Design the screw that throttles the air leaving a cylinder's end cushion. A user sets it with a small screwdriver, and it must then stay put.

Its hole, with depths from the cover's side face:
- a circlip, whose inner face is 1.55 mm deep, keeps the screw in;
- a 7 mm bore from 2 to 7.8 mm;
- M4 x 0.5 thread to 13.7 mm, then 3.5 mm clearance to 16 mm;
- a seat at 16.2 mm, the edge of a 2.2 mm air hole.

It must close fully, adjust finely near its seat, and stay sealed to the outside by an O-ring 5 x 1 wherever it is set. Cushion pressure may peak at 15 bar. Filtered air, 5 to 60 °C. Two go in each cylinder, 6,000 a year.

Fine control near the seat comes from a slim cone on a fine thread. The cone falls from 2.6 to 1.2 mm over 2.8 mm. A quarter turn moves it 0.125 mm and opens a gap of 0.03 mm all round, about 0.2 mm² of passage.

The head is 6.9 mm across and 4 long, with a groove of 5.4 mm root that squeezes the 1 mm O-ring by a fifth. The ring's friction also holds the setting. From the seat to the circlip the needle has about 3.4 turns, and the O-ring stays inside its bore all the way. At 15 bar the air pushes the head with 58 N, little for the thread.

The 15 mm needle is turned from 11SMnPb30 bar with a relief behind the head for threading. The screwdriver slot is 0.8 mm wide and 1 deep. Nickel plating keeps rust off.

The model, in CadQuery:

```python
"""Cushion needle. The slotted head is at z = 0; the M4 x 0.5 thread and the cone point to +z."""

import cadquery as cq

NEEDLE_BORE = 7
NEEDLE_GROOVE_Z = 2.5
NEEDLE_GROOVE = 1.3
NEEDLE_ROOT = 5.4
NEEDLE_HEAD_D, NEEDLE_HEAD_L, NEEDLE_THREAD, NEEDLE_STEM_D, NEEDLE_CONE, NEEDLE_TIP_D = 6.9, 4, (5.3, 9.4), 2.6, (12.2, 15), 1.2
NEEDLE_SLOT = (0.8, 1)

NEEDLE_PROFILE = [(NEEDLE_HEAD_D / 2, 0), (NEEDLE_HEAD_D / 2, NEEDLE_HEAD_L - 0.3), (NEEDLE_HEAD_D / 2 - 0.3, NEEDLE_HEAD_L), (2, NEEDLE_HEAD_L),
                  (2, NEEDLE_THREAD[1] - 0.4), (1.6, NEEDLE_THREAD[1]), (NEEDLE_STEM_D / 2, NEEDLE_THREAD[1] + 0.4),
                  (NEEDLE_STEM_D / 2, NEEDLE_CONE[0]), (NEEDLE_TIP_D / 2, NEEDLE_CONE[1])]
NEEDLE_GROOVES = [(NEEDLE_GROOVE_Z - NEEDLE_GROOVE / 2, NEEDLE_ROOT), (NEEDLE_HEAD_L, 3.2)]  # O-ring groove and thread relief: start, root diameter

needle = (
    cq.Workplane("XZ")
    .polyline([(0, 0), *NEEDLE_PROFILE, (0, NEEDLE_CONE[1])])
    .close()
    .revolve(360, (0, 0), (0, 1))
)
grooves = (
    cq.Workplane("XZ")
    .pushPoints([(root / 2, z) for z, root in NEEDLE_GROOVES])
    .rect(2, NEEDLE_GROOVE, centered=False)
    .revolve(360, (0, 0), (0, 1))
)
slot = cq.Workplane("XY").box(NEEDLE_BORE, *NEEDLE_SLOT, centered=(True, True, False))

result = needle.cut(grooves).cut(slot)
```
